Where each arm leaves the drone's hub cover, spray and wash water must be kept out. Design the seal for that gap; we use 2400 a year.

Measure from a plane across the arm, outward positive. The arm is an oval 61 mm wide and 47 high at the plane, tapering to 60 x 46 at 16 mm. Further out it slims to 35 mm round, and that end is open when the seal is fitted. The cover's opening is an oval 64 wide and 50 high on the same centre. It is split at mid-height, and its halves close from above and below. The cover wall is 1.9 mm thick and slopes: it meets the seal about 5 mm out at the bottom and 14 mm out at mid-height. Nothing moves apart from vibration. Crop chemicals and sunlight reach it.

A gap of 1.5 to 2 mm between two ovals, closed by two half shells, suits a plain rubber ring that the shells trap. EPDM stands sunlight and water-based sprays. It is moulded, because the bore tapers with the arm and a cut strip would leave a joint.

The ring is 15 mm long, so it covers the sloping wall from 5 to 14 mm out. Outside it measures 64.4 x 50.4 mm, and its bore is 0.4 mm smaller than the arm in width and height all along. That gives 0.2 mm of squeeze on each face: enough to close the gap, while the thin shells still shut by hand.

It slides on over the slim end and tightens as it goes up the taper. No glue or lip is needed.

The part in CadQuery (millimetres):

```python
"""Arm collar."""

import cadquery as cq

FLARE = [(166, 61, 47), (182, 60, 46), (215, 51, 42), (250, 43, 38.5), (290, 37.7, 36.4), (325, 35.9, 35.7), (366, 35.5, 35.5)]
COLLAR_W, COLLAR_H, COLLAR_L = 64, 50, 15
COLLAR_SQUEEZE = 0.2  # against the arm, and again against the shells
SECTION = cq.Plane(origin=(0, 0, 0), xDir=(0, 0, 1), normal=(1, 0, 0))


def collar_core():
    (r, w0, h0), (r1, w1, h1) = FLARE[:2]
    f, tight = COLLAR_L / (r1 - r), 2 * COLLAR_SQUEEZE
    return (
        cq.Workplane(SECTION)
        .ellipse((h0 - tight) / 2, (w0 - tight) / 2)
        .workplane(offset=COLLAR_L)
        .ellipse((h0 + (h1 - h0) * f - tight) / 2, (w0 + (w1 - w0) * f - tight) / 2)
        .loft(ruled=True)
    )


result = (
    cq.Workplane(SECTION)
    .ellipse(COLLAR_H / 2 + COLLAR_SQUEEZE, COLLAR_W / 2 + COLLAR_SQUEEZE)
    .extrude(COLLAR_L)
    .cut(collar_core())
)
```
